Two of these hold a 2U power switch in a 19-inch rack, one at each side. With 4,000 units a year that makes 8,000 brackets.

Datum: the case's side wall, its front face and its underside, in mm.
- Case: four M4 threads in the side wall, 15.7 and 36.5 behind the front, at heights 11.4 and 32.2. The other side wall is its mirror image.
- Rack: M6 screws 16.65 out from the side wall, at heights 5.95 and 82.15. The rack face ends 25.4 out from the wall.
- Room: 2U allows 88.9 of height. Behind the rack face there are 9.1 between the case and the rack's post, screw heads (3.1) included. Rail hardware may begin 65 behind the front.

Worst case, the unit hangs from the brackets alone: 8.5 kg, with its centre of mass 118 behind the front. Indoor air, -5 to 45 °C.

One bracket serves both sides. Its leaf has the four holes for the case twice, mirrored about half its height, so turning it over makes the other hand. That saves a second die, and at 8,000 a year one die is worth having: the bracket is pierced, parted and bent from strip 88.1 mm wide, its own height.

The load tries to tip the unit out of the rack. Each bracket carries 41.7 N at 118 mm, which its two rack screws, 76.2 mm apart, take as 65 N each. With 14.65 mm from screw to leaf, and half the height to bear it, the ear sees 65 x 14.65 / (44 x 2²/6) = 32 MPa. So 2 mm of DC01 steel is ample. With the screw heads it takes 5.1 of the 9.1 mm beside the case.

The rack slots are 10 x 7 mm: an M6 screw can shift 2 mm either way across the rack. The holes for M4 are 4.5 mm. Free corners are rounded to 2 mm for the hands that fit it, and the bracket is powder coated.

The model, in OpenSCAD:

```openscad
// Rack bracket.

$fn = 96;

WIDTH = 431.8;
HEIGHT = 88.1;
BRACKET_AT = [26.1, 21.8];  // middle of the case's four M4 threads, from its front and its underside
BRACKET_PITCH = 20.8;
RACK_FACE = 482.6;  // IEC 60297, 19 inch, 2U, slots for M6
RACK_HOLES = [465.1, 76.2];
RACK_SLOT = [10, 7];
BRACKET_SHEET = 2;
BRACKET_LEAF = 46;
CLEAR_M4 = 4.5;

RACK_LEAF = (RACK_FACE - WIDTH) / 2;
eps = 0.01;

function arc(centre, r, from, step, to) =
    [for (a = [from:step:to]) centre + r * [cos(a), sin(a)]];

// Slot with round ends, lying along x.
module slot(size) {
    hull()
        for (side = [-1, 1])
            translate([side * (size[0] - size[1]) / 2, 0])
                circle(d = size[1]);
}

// The section of the bent sheet; radius is the inside one.
module strip(thick, radius) {
    centre = [thick + radius, thick + radius];
    step = 360 / $fn;
    polygon(concat(
        arc(centre, radius + thick, 180, step, 270),
        [[RACK_LEAF, 0], [RACK_LEAF, thick]],
        arc(centre, radius, 270, -step, 180),
        [[thick, BRACKET_LEAF], [0, BRACKET_LEAF]]
    ));
}

// Waste outside the two rounded corners at the free end of a leaf.
module corners(length, r) {
    translate([length - r, HEIGHT / 2])
        for (side = [0, 1])
            mirror([0, side])
                translate([0, HEIGHT / 2 - r])
                    difference() {
                        square(r + eps);
                        circle(r);
                    }
}

module rack_cuts() {
    corners(RACK_LEAF, BRACKET_SHEET);
    for (side = [-1, 1])
        translate([(RACK_HOLES[0] - WIDTH) / 2, HEIGHT / 2 + side * RACK_HOLES[1] / 2])
            slot(RACK_SLOT);
}

module side_cuts() {
    corners(BRACKET_LEAF, BRACKET_SHEET);
    for (i = [-1, 1], j = [-1, 1]) {
        y = BRACKET_AT[0] + i * BRACKET_PITCH / 2;
        z = BRACKET_AT[1] + j * BRACKET_PITCH / 2;
        for (h = [z, HEIGHT - z])
            translate([y, h])
                circle(d = CLEAR_M4);
    }
}

// turned over, it fits the other side
module bracket() {
    difference() {
        linear_extrude(HEIGHT)
            strip(BRACKET_SHEET, BRACKET_SHEET);
        translate([0, BRACKET_SHEET + eps, 0])
            rotate([90, 0, 0])
                linear_extrude(BRACKET_SHEET + 2 * eps)
                    rack_cuts();
        translate([-eps, 0, 0])
            rotate([90, 0, 90])
                linear_extrude(BRACKET_SHEET + 2 * eps)
                    side_cuts();
    }
}

bracket();
```
